We need the member that carries the seat of a seated trunk-exercise machine and ties it to the post behind the user's pelvis.

Datum: where the seat post's centreline meets the member's underside. Distances run along the member, which falls 3° to the rear.

- The seat post below is mild steel flat oval tube, 100 mm wide and 50 mm fore and aft, shaped to fit the member.
- The vertical lumbar post has the same section and orientation. Its front face is 453 mm behind the datum.
- Two flat steel seat straps lie on top, each 80 mm long and 240 mm wide, centred 44 mm ahead and 196 mm behind.
- The seat's front edge is 151 mm ahead; stay behind it.

The user puts 1,500 N on the seat, at worst all on the rear strap. The lumbar post pulls rearward with 1.6 kN. Indoors, with sweat. 400 a year.

The worst bending is 1,500 N on the rear strap, between supports 453 mm apart: 1,500 × 0.196 × 257 / 453 = 167 Nm.

I use the posts' own section, 100 × 50 mm flat oval in S235 with a 2.5 mm wall, laid flat. Its section modulus is 9.9 cm³, so the stress is 17 MPa. The 1.6 kN pull adds under 3 MPa. Laid flat, the tube offers a 50 mm wide level face for the straps, and it welds directly to both posts.

The tube is sawn square at the front, 130 mm ahead of the datum. That supports the whole front strap and stays 21 mm behind the seat's edge.

The rear end is cut at 3° and coped to the lumbar post. Its two ears reach 13 mm round the post's rounded edges, so the weld follows the sides as well as the front face. Powder coat after welding keeps sweat off the steel.

The part in CadQuery (millimetres):

```python
"""Seat beam. x runs rearward along it from the middle of its front end, z upward; the brief's datum is at (130, 0, -25)."""

from math import cos, radians, sin
import cadquery as cq

OVAL_W, OVAL_H, WALL = 100, 50, 2.5
HALF = OVAL_H / 2
COPE = 13
LUMBAR_X = 1138
SEAT_POST_X, SEAT_POST_L, SEAT_POST_LEAN = 620, 378, 6
SEAT_TILT, BEAM_NOSE = 3, 130
TILT = radians(SEAT_TILT)
BEAM_X = SEAT_POST_X + SEAT_POST_L * sin(radians(SEAT_POST_LEAN)) + HALF * sin(TILT)
BEAM_L = BEAM_NOSE + (LUMBAR_X - HALF - BEAM_X) / cos(TILT)

tube = (
    cq.Workplane("YZ")
    .slot2D(OVAL_W, OVAL_H)
    .slot2D(OVAL_W - 2 * WALL, OVAL_H - 2 * WALL)
    .extrude(BEAM_L + OVAL_W)
)

joint = cq.Plane(
    origin=(BEAM_L, 0, 0),
    xDir=(cos(TILT), 0, sin(TILT)),
    normal=(-sin(TILT), 0, cos(TILT)),
)
trim = (
    cq.Workplane(joint)
    .center(COPE + OVAL_W, 0)
    .rect(2 * OVAL_W, 2 * OVAL_W)
    .extrude(OVAL_H, both=True)
)
cope = (
    cq.Workplane(joint)
    .center(HALF, 0)
    .slot2D(OVAL_W, OVAL_H, 90)
    .extrude(OVAL_H, both=True)
)

result = tube.cut(trim).cut(cope)
```
